This part closes the front of a floor sweeper's steel frame, between side plates whose inner faces lie at x ±259 (x from the centre, y from the machine's rear, z from the floor, mm). Two brush arms, 64 × 103 and leaning 14° nose down and 6° outward, swing through it, centred at x ±203, y 746, on hinge seats welded on behind them, whose M4 screws need room for their ends at x ±192 and ±212, y 674; an electronics tray stands between them on four M4 studs, 230 × 116 apart, centred at y 731. Four nose bosses end at y 835 (x ±105, z 200 and 250), as does the dock contacts' block, with live M4 screw heads at x ±30 and live 8 mm sleeves at x 0, both at z 188 and 225, and screws of its own at x ±60, z 206.5; three 14 mm range finders pass at x 0 and ±72, z 255. The lid lands at z 282, y 820, on a magnet 5 mm high at x -20 and a 12 mm switch at x 22. Docking pushes with 1,000 N at z 206; gussets at x ±163 and a 20 mm square tube under the rear edge help to carry it. 300 a year.

Arms, tray, nose and lid all need places that agree with each other, so one folded sheet gives them all: a floor that falls 14° forward, an upright mast at y 835, and a shelf turned back at z 277. It is 2 mm mild steel, laser cut and folded, because it is welded into the frame and the gussets and tube take the bump's moment. The shelf, 27 mm deep, stiffens the mast across the 326 mm between the gussets.

Each arm gets a window 2 mm larger all round. The floor's front corners are cut back behind the nose's curve. Round the live contact screws the holes are 18 mm, which leaves 5 mm of air beside a 7.6 mm head or an 8 mm sleeve. Two 20 mm tabs a side locate the beam in slots of the side plates. The tray's feet get clinch nuts, as 2 mm is too thin for an M4 thread. Two 10 mm holes in the shelf let a key down to the tray's front screws.

CAD program (CadQuery, mm):

```python
"""Brush beam. Carries the brush arms and the electronics; its mast holds the nose, and the lid lands on its shelf."""

from math import acos, cos, radians, sin, tan
import cadquery as cq

LENGTH, WIDTH = 850, 600
HALF = WIDTH / 2
SIDES = (-1, 1)  # left, right
WALL = 3  # formed covers
NOSE_Z = 131
PAD_Z = 501
HINGE_HOLES = (20, 38)
CONTACT_Z = (188, 225)
EYES, EYE_D = [(x, 255) for x in (-72, 0, 72)], 14  # x, z: range finders
BRUSH_X = 189
BRUSH_Y = 738
BRUSH_R = 187
BRUSH_TILT = 14
BRUSH_CANT = 6  # outward, so that the bristles meet the floor outside the wheels
BRUSH_Z = BRUSH_R * sin(acos(cos(radians(BRUSH_TILT)) * cos(radians(BRUSH_CANT))))  # the leading outer edge touches the floor
CLEAR = {3: 3.4, 4: 4.5, 5: 5.5, 6: 6.6, 8: 9, 10: 11}  # clearance holes; a hole of the thread's own size is tapped
NUT_HOLE = {3: 4.2, 4: 5.4, 5: 6.4}
SHORT_BOSS = 12
TAB, TAB_PLAY = 20, 0.2  # tabs in slots locate the frame's sheets for welding
PLATE = 3
SHEET = 2
FRAME_X = 259
KEY_HOLE = 10
BEAM_UP = cq.Vector(0, sin(radians(BRUSH_TILT)), cos(radians(BRUSH_TILT)))
BEAM_H, BEAM_REAR = 115, -120  # its top over the middle of the brushes' rims
BEAM = cq.Plane(cq.Vector(0, BRUSH_Y, BRUSH_Z) + BEAM_UP * BEAM_H, (1, 0, 0), BEAM_UP)
BEAM_CORNER = [(FRAME_X, 4), (246, 34), (215, 58)]
TUBE = 20
TUBE_V = -114
BEAM_TABS = (-90, -15)
MAST_Y, MAST_HALF = LENGTH - WALL - SHORT_BOSS, 163  # the beam's front flange, behind the nose, between two gussets
SHELF_Y, SHELF_Z, CATCH_Y = 808, 277, 820  # its return, which stiffens it and on which the lid lands
GUSSET_LAND = 6
GUSSET_EYE = TUBE + 2 * GUSSET_LAND
LIVE_HOLE = 18  # in the mast, round each live screw of the dock contacts
SHELF_SWITCH_X = 22
GUARD_SWITCH_D = 12
NOSE_BOSSES = [(s * 105, z) for s in SIDES for z in (200, 250)]
GEAR_H = 121  # the top of a brush's arm over the brush's rim
SWING_AT = BRUSH_X + GEAR_H * sin(radians(BRUSH_CANT))
SWING_V = -76
SWING_X, SWING_ENDS, SWING_R, SWING_GAP = (-31, 33), (SWING_V + 4, 31), 22, 2  # from the motor's axis; the arm lies in a window of the beam
TRAY_V = -36
TRAY_FEET = [(s * 115, t * 58) for s in SIDES for t in SIDES]
CONTACT_MIDDLE = sum(CONTACT_Z) / 2
CONTACT_SCREW_X = 30
CONTACT_SCREWS = [(s * CONTACT_SCREW_X, z) for z in CONTACT_Z for s in SIDES]
BLOCK_SCREWS = [(s * 60, CONTACT_MIDDLE) for s in SIDES]
TERMINALS = [(0, z) for z in CONTACT_Z]


def shifted(spots, u, v):
    return [(a + u, b + v) for a, b in spots]


def both_sides(half):
    """A symmetric outline from its right half."""
    return [*half, *((-u, v) for u, v in reversed(half))]


def yz(v, h=0):
    """(y, z) of a point on the beam, h over its top."""
    point = BEAM.toWorldCoords((0, v, h))
    return point.y, point.z


def crossing(y, h=0):
    """(y, z) where the plane h over the beam's top meets an upright plane at y."""
    y0, z0 = yz(0, h)
    return y, z0 - (y - y0) * tan(radians(BRUSH_TILT))


# folded sheet, with inner radii of one thickness
front = [yz(BEAM_REAR, -SHEET), crossing(MAST_Y, -SHEET), (MAST_Y, SHELF_Z), (SHELF_Y, SHELF_Z)]
back = [yz(BEAM_REAR), crossing(MAST_Y - SHEET), (MAST_Y - SHEET, SHELF_Z - SHEET), (SHELF_Y, SHELF_Z - SHEET)]
beam = (
    cq.Workplane("YZ", origin=(-FRAME_X, 0, 0))
    .polyline([*front, *reversed(back)])
    .close()
    .extrude(2 * FRAME_X)
)
for outer, inner in zip(front[1:-1], back[1:-1]):
    beam = beam.edges(cq.selectors.NearestToPointSelector((0, *outer))).fillet(2 * SHEET)
    beam = beam.edges(cq.selectors.NearestToPointSelector((0, *inner))).fillet(SHEET)

# outline
outline = (
    cq.Workplane(BEAM)
    .workplane(offset=-20)
    .polyline(both_sides([(FRAME_X, BEAM_REAR), *BEAM_CORNER, (MAST_HALF, BEAM_CORNER[-1][1]), (MAST_HALF, -BEAM_REAR)]))
    .close()
    .extrude(200)
)
beside_mast = (
    cq.Workplane("XY", origin=(0, (SHELF_Y - 10 + LENGTH) / 2, NOSE_Z + 50))
    .pushPoints([(s * (MAST_HALF + HALF) / 2, 0) for s in SIDES])
    .rect(HALF - MAST_HALF, LENGTH - SHELF_Y + 10)
    .extrude(PAD_Z - NOSE_Z - 50)
)
tabs = (
    cq.Workplane(BEAM)
    .pushPoints([(s * (FRAME_X + PLATE / 2), v) for s in SIDES for v in BEAM_TABS])
    .rect(PLATE, TAB)
    .extrude(-SHEET)
)
beam = beam.intersect(outline).cut(beside_mast).union(tabs)

# windows round the brush arms
window_u = SWING_AT + sum(SWING_X) / 2
window = (
    cq.Sketch()
    .push([(s * window_u, sum(SWING_ENDS) / 2) for s in SIDES])
    .rect(SWING_X[1] - SWING_X[0] + 2 * SWING_GAP, SWING_ENDS[1] - SWING_ENDS[0] + 2 * SWING_GAP)
    .reset()
    .vertices(">Y")
    .fillet(SWING_R + SWING_GAP)
    .reset()
)
beam = beam.cut(cq.Workplane(BEAM).placeSketch(window).extrude(-SHEET))

# hinge screws, gusset slots and tray feet
swing_spots = [(s * SWING_AT + t * HINGE_HOLES[0] / 2, SWING_V - HINGE_HOLES[1] / 2) for s in SIDES for t in SIDES]
beam = beam.cut(cq.Workplane(BEAM).pushPoints(swing_spots).circle(CLEAR[6] / 2).extrude(-SHEET))
beam = beam.cut(
    cq.Workplane(BEAM)
    .pushPoints([(s * (MAST_HALF + SHEET / 2), TUBE_V) for s in SIDES])
    .rect(SHEET + TAB_PLAY, GUSSET_EYE + TAB_PLAY)
    .extrude(-SHEET)
)
beam = beam.cut(cq.Workplane(BEAM).pushPoints(shifted(TRAY_FEET, 0, TRAY_V)).circle(NUT_HOLE[4] / 2).extrude(-SHEET))

# shelf: the switch, and key holes over the tray's front screws
foot_y, foot_z = yz(TRAY_V + TRAY_FEET[1][1])
over_tray = foot_y + (SHELF_Z - SHEET / 2 - foot_z) * tan(radians(BRUSH_TILT))
shelf = cq.Workplane("XY", origin=(0, 0, SHELF_Z))
beam = beam.cut(shelf.pushPoints([(SHELF_SWITCH_X, CATCH_Y)]).circle((GUARD_SWITCH_D + 0.3) / 2).extrude(-SHEET))
beam = beam.cut(shelf.pushPoints([(x, over_tray) for x, _ in TRAY_FEET[::2]]).circle(KEY_HOLE / 2).extrude(-SHEET))

# mast
for spots, d in (
    (CONTACT_SCREWS + TERMINALS, LIVE_HOLE),
    ([*NOSE_BOSSES, *BLOCK_SCREWS], CLEAR[4]),
    (EYES, EYE_D + 3),
):
    beam = beam.cut(cq.Workplane("XZ", origin=(0, MAST_Y, 0)).pushPoints(spots).circle(d / 2).extrude(SHEET))

result = beam
```
